A vacuum gripper's chamber is a shallow metal pocket closed by a plastic plate. This part seals the joint between them. Sizes are in mm from the centre of the pocket's floor.

- The pocket is 57.7 x 41.2 and 1.5 deep, with corners of R1.7.
- The plate's rim comes down all round and stops 1.5 above the floor. Its foot is 57.5 x 41 outside and 1.2 wide, with both edges rounded to R0.5.
- As the plastic creeps, the rim may lift by 0.12. The joint must stay tight.
- Other features stand on the floor within 24 of the centre lengthwise and 16.8 across. Keep clear of them.
- The chamber holds 60 kPa of vacuum, indoors.
- The plate is thin, so the sealing force must be low.
- It must drop into the pocket by hand.
- 1,500 are needed a year.

A thin plastic rim can't press hard, so the seal has to be soft and forgiving in height. I use silicone sheet of 40 Shore A, 2 mm thick. The rim stops at 1.5 mm and squeezes it by 0.5 mm, or 25%. If the rim later lifts by 0.12 mm, 19% remains.

The shape is a closed flat frame, so there is no joint to leak, and a steel-rule die cuts the outline and the window in one stroke. Outside it measures 57.5 x 41 mm, 0.1 mm clear of the pocket at each side, so it drops in and the wall keeps it in place under the rim.

The strip is 3 mm wide. That is wider than it is thick, so it lies flat without rolling. Its inner edge stays 0.7 mm or more from the features on the floor, which leaves the squeezed rubber room to spread.

The part in build123d (millimetres):

```python
"""Gasket."""

from build123d import *

CHAMBER_L = 57.7
CHAMBER_W = 41.2
CHAMBER_R = 1.7
GASKET_T = 2
GASKET_W = 3
GASKET_PLAY = 0.1
GASKET_OUTSIDE = (CHAMBER_L - 2 * GASKET_PLAY, CHAMBER_W - 2 * GASKET_PLAY, CHAMBER_R - GASKET_PLAY)
GASKET_INSIDE = (GASKET_OUTSIDE[0] - 2 * GASKET_W, GASKET_OUTSIDE[1] - 2 * GASKET_W, GASKET_OUTSIDE[2])

with BuildPart() as gasket:
    with BuildSketch():
        RectangleRounded(*GASKET_OUTSIDE)
        RectangleRounded(*GASKET_INSIDE, mode=Mode.SUBTRACT)
    extrude(amount=GASKET_T)

result = gasket.part
```
